The rubber lip seal at a servo motor's output needs a wear-resistant track, 25 mm across, on a shaft of unhardened C45 that turns at up to 3,000 rpm for 20,000 hours in a hosed-down machine. Measured from the flange face inward, the shaft's 20.01 mm seat begins at 0.5, a circlip's front face stands at 10.8, and the seal fills 2.5 to 9.5 with its lips near 3.4 and 7.5; the shaft ahead of the seat is 19.01, so the track can come on from that end. We build 6,000 motors a year.

At 25 mm and 3,000 rpm the lip rubs at 3.9 m/s, so the track is 100Cr6, turned from tube, hardened and then ground. It is ground without lead, because a spiral mark would pump water or grease under the lip.

The sleeve is 10.3 long and fills the seat up to the circlip, which puts both lips on the full 25: the outer one 0.7 behind the taper at the front, the inner one 2.8 ahead of the chamfer at the circlip. Its wall is 2.5, and thins to 0.8 at the taper's tip, where the bore is chamfered too.

The bore is 19.97 on a 20.01 seat. That grip of 0.04 presses with 210,000 x 0.04 / 20 x (25² - 20²) / (2 x 25²) = 76 MPa, so the sleeve needs no key or adhesive. Pressing it over 9.3 takes about 6.5 kN at a friction of 0.15, as the thinner wall under the taper grips a little less, and the shaft must be backed directly for that. Chamfers of 0.5 lead it on. Such a chamfer wouldn't lead the seal on, which follows from the same end with its spring side first: for that a 25 mm track should taper gently to about 22.5, and a chamfer of 0.5 only drops to 24, at 45°, which can cut the lip or turn it over. So the outer end tapers to 22.5 over a length of 2.2, at 30° to the axis, and the edge where taper and track meet is polished smooth.

The model, in build123d:

```python
"""Seal sleeve. Its outer end lies on z = 0, which is 0.5 inward of the flange face; z runs into the motor."""

from build123d import *

LEAD_IN = 0.5
FRONT_BEARING, FRONT_BEARING_Z = (20, 47, 14, 28.6), 12  # 6204: bore, outside, width, inner ring
SEAT_GRIP = 0.01
FRONT_SEAT_D = FRONT_BEARING[0] + SEAT_GRIP
CLIP_T = 1.2
SLEEVE_D, SLEEVE_Z, SLEEVE_GRIP = 25, 0.5, 0.04
SLEEVE_L = FRONT_BEARING_Z - CLIP_T - SLEEVE_Z
TAPER_D, TAPER_L = 22.5, 2.2  # leads the seal's lips on, and ends ahead of the outer one

with BuildPart() as sleeve:
    with BuildSketch():
        Circle(SLEEVE_D / 2)
        Circle((FRONT_SEAT_D - SLEEVE_GRIP) / 2, mode=Mode.SUBTRACT)
    extrude(amount=SLEEVE_L)
    chamfer(sleeve.edges().filter_by(GeomType.CIRCLE), LEAD_IN)
    with BuildSketch(Plane.XZ):  # the taper, which takes the place of the chamfer round the outer end; drawn on past the track
        Polygon((TAPER_D / 2, 0), (SLEEVE_D - TAPER_D / 2, 0), (SLEEVE_D - TAPER_D / 2, 2 * TAPER_L), align=None)
    revolve(axis=Axis.Z, mode=Mode.SUBTRACT)

result = sleeve.part
```
